Design a lunch box's tub for over 1.2 litres of wet food (up to 15 N) below z 52. Datum: table centre, x along, z up, in mm.

The lid's edge is 210 x 153 with 36 corners. Its two 4 mm bars snap in at y -81, z 57.5, in 36 mm bays at x ±30.5. Its 1.7 mm skirt ends at z 56. Behind that, a seal lies at z 58, its wiping lip at z 54.5.

At the back, a flap's 88 mm hook catches a 1 mm radius edge centred at y 81.75, z 46.5. A flap left hanging must slide off it.

A loose divider, 9 mm wide at its ends, stands at x -27 or -53, up to z 45.5.

A spork (3.8 mm handle, 17.6 x 5.4 slot) clips on the front wall at z 32.

Yearly: 200,000, for -20 to 80 °C.

The tub is one PP injection moulding, so hinge, catch and clip cost no extra pieces. The PP must be an impact copolymer, since a homopolymer turns brittle near 0 °C and its hooks and prongs could crack at -20 °C. The wall is 1.8 mm thick and leans 1.5 degrees. Below z 52 it holds about 1.35 litres.

The rim rises as a 1.5 mm tongue to z 58.5, which presses 0.5 mm into the seal. Its inner face runs down to z 53.5, so the lip has a smooth land to wipe.

Two hooks curl over the lid's bars and open downward, so a lid pushed up by its seal bears on their closed side. The bore is 4.2 mm; lips 3 mm long at each end narrow the mouth to 3.7 mm.

The catch is a ledge sloping at 45 degrees, which sheds a hanging flap.

Ribs 2 mm proud, in pairs 11 mm apart, hold the divider in either place. The spork's lug is split into two 1.1 mm prongs, with a bead under the lower one, so that it springs through the slot.

The model, in CadQuery:

```python
"""Body."""

from math import cos, radians, sin, sqrt, tan
import cadquery as cq

LENGTH = 210
WIDTH = 153
CORNER = 36
FLAT_INSET = 25  # the floor is flat from here inward
DRAFT, SHUT_OFF, EDGE_R = 1.5, 3, 0.8
GATE_D = 4  # the foot of a sprue
WALL = 1.8
WALL_INSET, FLARE_INSET, FLARE_Z, SHOULDER_Z, BILGE_R = 2.6, 0.7, 49.5, 55.5, 13
TONGUE_INSET, TONGUE_T, LAND_Z = 2.2, 1.5, 53.5  # the rim stands up into the lid's groove; its inner face is the sealing land
FOOT_H, FOOT_W, FOOT_INSET = 0.8, 1.2, 17.5  # foot ring
WELL_D, WELL_H, SPOT_H = 10, 0.7, 1.2  # the gate's well, and the spot that takes off the sprue, so that the tub stands on its ring
FLOOR_Z = FOOT_H + WALL
GROOVE_Z = 60
BAY_X = 30.5
BACK_T = 2
SQUEEZE = 0.5
LIP_Z = GROOVE_Z - BACK_T + SQUEEZE
PIVOT_OUT, PIVOT_Z, KNUCKLE_R, KNUCKLE_L = 4.5, 57.5, 4, 35
PIVOT_Y = WIDTH / 2 + PIVOT_OUT
BORE_D = 4.2
MOUTH = 3.7
SNAP_L = 3
PAD_Z, PAD_OUT, PAD_RIB = 49, 1.5, 1.4
FLAP_T = 2.2
FLAP_OUT = KNUCKLE_R - FLAP_T
LEDGE_L, LEDGE_T, LEDGE_SLOPE, CATCH_DROP = 92, 2, 45, 12
EDGE_OUT, EDGE_UP = FLAP_OUT - LEDGE_T / 2 - 0.05, LEDGE_T / 2 - CATCH_DROP
LUG_Z, LUG_L, LUG_H, LUG_OUT = 32, 17, 5, 6.2
PRONG_T, SLIT_R = 1.1, 0.8  # both prongs are thin enough to spring
BEAD, BEAD_ANGLE, SEAT_L, SEAT_H, SEAT_OUT, SPORK_PLAY = 0.65, 35, 21, 8, 0.4, 0.2  # the bead and the seat behind the handle
HANDLE_T = 3.8
DIVIDER_X = -27
DIVIDER_Z = 45.5
RIB_PITCH, RIB_H, RIB_T = 11, 2, 1  # each end of the divider stands between two ribs of the long wall
SPARE_X = -53  # a second pair of ribs on each wall gives it another place
RIM = cq.Plane(origin=(0, -WIDTH / 2, 0), xDir=(0, 1, 0), normal=(1, 0, 0))
BAYS = [(-BAY_X, 0), (BAY_X, 0)]


def lean(height, angle=DRAFT):
    return height * tan(radians(angle))


def wall_inset(z):
    """The inset of the tub's outer face at a height."""
    return WALL_INSET + lean(SHOULDER_Z - z)


LUG_Y = WIDTH / 2 - wall_inset(LUG_Z)


def outline(*corners):
    """A sketch through corners (x, y) or (x, y, radius)."""
    sketch = cq.Sketch().face(cq.Wire.makePolygon([cq.Vector(*c[:2]) for c in corners], close=True))
    for x, y, radius in [c for c in corners if len(c) > 2]:
        sketch = sketch.vertices(cq.selectors.NearestToPointSelector((x, y))).fillet(radius).reset()
    return sketch


def trapezoid(width, start, end, angle=DRAFT):
    """A sketch that has this width at y = start and narrows by the angle toward y = end."""
    a, b = width / 2, width / 2 - lean(abs(end - start), angle)
    return outline((a, start), (b, end), (-b, end), (-a, start))


def bar(section, length):
    """A section in y and z, drawn along x to this length about the middle."""
    return cq.Workplane("YZ", origin=(-length / 2, 0, 0)).placeSketch(section).extrude(length)


def drafted(section, ends):
    """A section drawn along x, and cut to length by the drafted ends of a sketch in x and z."""
    return bar(section, LENGTH).intersect(
        cq.Workplane("XZ", origin=(0, WIDTH, 0)).placeSketch(ends).extrude(2 * WIDTH)
    )


def hinge_hook():
    """One hook of the tub, about its bar, with y outward: it stands on a cored pad, curls over the bar and is open below."""
    bore, rim, foot = BORE_D / 2, SHOULDER_Z - PIVOT_Z, PAD_Z - PIVOT_Z
    base = KNUCKLE_R / cos(radians(DRAFT)) - lean(rim)
    back = -PIVOT_OUT - WALL_INSET - WALL / 2
    y, z = KNUCKLE_R * cos(radians(DRAFT)), KNUCKLE_R * sin(radians(DRAFT))
    arch = (
        cq.Sketch()
        .segment((base, rim), (y, z))
        .arc((y, z), (0, KNUCKLE_R), (-y, z))
        .segment((-y, z), (-base, rim))
        .close()
        .assemble()
    )
    hook = (
        drafted(arch, trapezoid(KNUCKLE_L, rim, KNUCKLE_R + 1, SHUT_OFF))
        .edges()
        .filter(lambda e: e.Center().z > rim + 0.1 and abs(e.Center().x) > 1)
        .fillet(EDGE_R)
    )
    pad = outline((back, rim), (back, foot), (PAD_OUT - PIVOT_OUT, foot, 0.6), (-bore, rim))
    hook = hook.union(drafted(pad, trapezoid(KNUCKLE_L, rim, foot)))
    # Bore, and its mouth, with a snap and a lead-in at each end of the outer jaw
    jaw = MOUTH - bore
    hook = hook.cut(
        cq.Workplane("YZ", origin=(-KNUCKLE_L, 0, 0))
        .moveTo(-bore, 0)
        .threePointArc((0, bore), (jaw, -sqrt(bore**2 - jaw**2)))
        .lineTo(jaw, -1.5)
        .lineTo(bore, rim)
        .lineTo(-bore, rim)
        .close()
        .extrude(2 * KNUCKLE_L)
    )
    hook = hook.cut(bar(outline((bore, 0), (-bore, 0), (-bore, rim), (bore + 0.2, rim)), KNUCKLE_L - 2 * SNAP_L))
    # Two pockets from below
    pitch = (KNUCKLE_L - PAD_RIB) / 2
    return hook.cut(
        cq.Workplane("XY", origin=(0, -PIVOT_OUT - 3, foot))
        .rarray(pitch, 1, 2, 1)
        .rect(pitch - PAD_RIB, 6)
        .extrude(rim - foot - WALL, taper=DRAFT)
    )


def on_ledge(section):
    """A section about the latch's bar, drawn along the tub's ledge."""
    return drafted(section, trapezoid(LEDGE_L, 0, -CATCH_DROP - 5, SHUT_OFF)).translate((0, PIVOT_Y, PIVOT_Z))


def ledge_face(out, side):
    """A point on the ledge's upper (1) or lower (-1) face."""
    return out, EDGE_UP + side * LEDGE_T / 2 / cos(radians(LEDGE_SLOPE)) + lean(EDGE_OUT - out, LEDGE_SLOPE)


def catch_ledge():
    """It slopes down from the shoulder. Its round edge lies a little past centre, so that the lid's pull keeps the flap shut."""
    wall = -PIVOT_OUT - TONGUE_INSET
    fork = ledge_face(wall + 0.4, -1)
    across, along = LEDGE_T / 2 * sin(radians(LEDGE_SLOPE)), LEDGE_T / 2 * cos(radians(LEDGE_SLOPE))
    upper, lower = ledge_face(EDGE_OUT + across, 1), ledge_face(EDGE_OUT - across, -1)
    section = (
        cq.Sketch()
        .segment(ledge_face(wall - 0.6, 1), upper)
        .arc(upper, (EDGE_OUT + along, EDGE_UP - across), lower)
        .segment(lower, fork)
        .segment(fork, (wall - 0.8, fork[1] - 3))
        .close()
        .assemble(tag="ledge")
        .vertices(cq.selectors.NearestToPointSelector(fork), tag="ledge")
        .fillet(EDGE_R)
        .reset()
    )
    return on_ledge(section)


def over_ledge():
    """The room that the ledge takes from the flare: a flap that is left hanging slides off there."""
    wall, rim = -PIVOT_OUT - TONGUE_INSET, SHOULDER_Z - PIVOT_Z
    return on_ledge(outline((wall, rim), ledge_face(wall, 1), ledge_face(KNUCKLE_R, 1), (KNUCKLE_R + 1, rim)))


def spork_lug():
    """The split lug, standing on the wall's face along z, with a bead under its lower prong."""
    neck, side = SEAT_OUT + HANDLE_T - SPORK_PLAY / 2, LUG_H / 2 - 0.05
    crest, slit = neck + BEAD / tan(radians(BEAD_ANGLE)), LUG_H / 2 - PRONG_T
    lug = cq.Workplane().slot2D(LUG_L, LUG_H).extrude(LUG_OUT, taper=0.6).faces(">Z").edges().fillet(0.5)
    seat = cq.Workplane(origin=(0, 0, -SEAT_OUT)).slot2D(SEAT_L, SEAT_H).extrude(2 * SEAT_OUT, taper=10)
    # The corner between the lug and its seat
    corner = cq.selectors.BoxSelector(
        (-LUG_L / 2 - 0.5, -LUG_H / 2 - 0.5, SEAT_OUT - 0.1),
        (LUG_L / 2 + 0.5, LUG_H / 2 + 0.5, SEAT_OUT + 0.1),
        boundingbox=True,
    )
    lug = lug.union(seat).edges(corner).fillet(0.3)
    bead = outline((0, neck), (-side, neck), (-side - BEAD, crest), (-side - BEAD, crest + 0.15),
                   (0.15 - side, LUG_OUT - 0.1), (0, LUG_OUT - 0.1))
    lug = lug.union(bar(bead, LUG_L - LUG_H - 0.6))
    gap = outline((slit, 0.1, SLIT_R), (slit + 0.07, LUG_OUT), (-slit - 0.07, LUG_OUT), (-slit, 0.1, SLIT_R))
    return lug.cut(bar(gap, 2 * LUG_L))


def divider_rib():
    """One rib on the far wall's inner face. It rises out of the bilge to the top of the divider."""
    def at(z, proud):
        return WIDTH / 2 - wall_inset(z) - WALL - proud, z

    foot = FLOOR_Z + 3.5
    section = outline(at(DIVIDER_Z, -WALL / 2), (*at(DIVIDER_Z, RIB_H), RIB_H - 0.2), at(foot, RIB_H), at(BILGE_R, -WALL / 2))
    return drafted(section, trapezoid(RIB_T, DIVIDER_Z, foot, -0.5))


land = TONGUE_INSET + TONGUE_T
# Wall, with its foot ring, flare, shoulder and tongue
foot_lean = lean(FOOT_H, 10)
profile = outline(
    (FLAT_INSET, FOOT_H),
    (FOOT_INSET + FOOT_W, FOOT_H), (FOOT_INSET + FOOT_W - foot_lean, 0), (FOOT_INSET + foot_lean, 0), (FOOT_INSET, FOOT_H),
    (wall_inset(FOOT_H), FOOT_H, BILGE_R), (wall_inset(FLARE_Z), FLARE_Z, 12),
    (FLARE_INSET + 0.05, SHOULDER_Z - 0.8, 1), (FLARE_INSET, SHOULDER_Z), (TONGUE_INSET, SHOULDER_Z),
    (TONGUE_INSET + 0.05, LIP_Z, 0.6), (land, LIP_Z, EDGE_R), (land + lean(LIP_Z - LAND_Z), LAND_Z, 12),
    (wall_inset(FLARE_Z - 1) + WALL, FLARE_Z - 1, 12), (wall_inset(FLOOR_Z) + WALL, FLOOR_Z, BILGE_R - WALL), (FLAT_INSET, FLOOR_Z),
)
path = (
    cq.Workplane()
    .moveTo(0, -WIDTH / 2)
    .hLineTo(LENGTH / 2 - CORNER)
    .tangentArcPoint((CORNER, CORNER))
    .vLineTo(WIDTH / 2 - CORNER)
    .tangentArcPoint((-CORNER, CORNER))
    .hLineTo(CORNER - LENGTH / 2)
    .tangentArcPoint((-CORNER, -CORNER))
    .vLineTo(CORNER - WIDTH / 2)
    .tangentArcPoint((CORNER, -CORNER))
    .close()
)
body = cq.Workplane(RIM).placeSketch(profile).sweep(path, transition="transformed")

# Floor, with the gate's well and spot at its middle
body = body.union(
    cq.Workplane(origin=(0, 0, FOOT_H))
    .rect(LENGTH - 2 * FLAT_INSET, WIDTH - 2 * FLAT_INSET)
    .extrude(WALL)
    .edges("|Z")
    .fillet(CORNER - FLAT_INSET)
)
body = body.union(cq.Workplane(obj=cq.Solid.makeCone(WELL_D / 2, GATE_D / 2, WELL_H, cq.Vector(0, 0, FLOOR_Z))))
body = body.cut(cq.Workplane(obj=cq.Solid.makeCone(GATE_D / 2, 0, SPOT_H, cq.Vector(0, 0, FOOT_H))))

rib = divider_rib()
for x in (DIVIDER_X, SPARE_X):
    for rib_x in (x - RIB_PITCH / 2, x + RIB_PITCH / 2):
        body = body.union(rib.translate((rib_x, 0, 0)))
        body = body.union(rib.rotate((0, 0, 0), (0, 0, 1), 180).translate((rib_x, 0, 0)))

hook = hinge_hook().rotate((0, 0, 0), (0, 0, 1), 180)
for x, y in BAYS:
    body = body.union(hook.translate((x, y - PIVOT_Y, PIVOT_Z)))

body = body.cut(over_ledge()).union(catch_ledge())
body = body.union(spork_lug().rotate((0, 0, 0), (1, 0, 0), 90).translate((0, -LUG_Y, LUG_Z)))

result = body
```
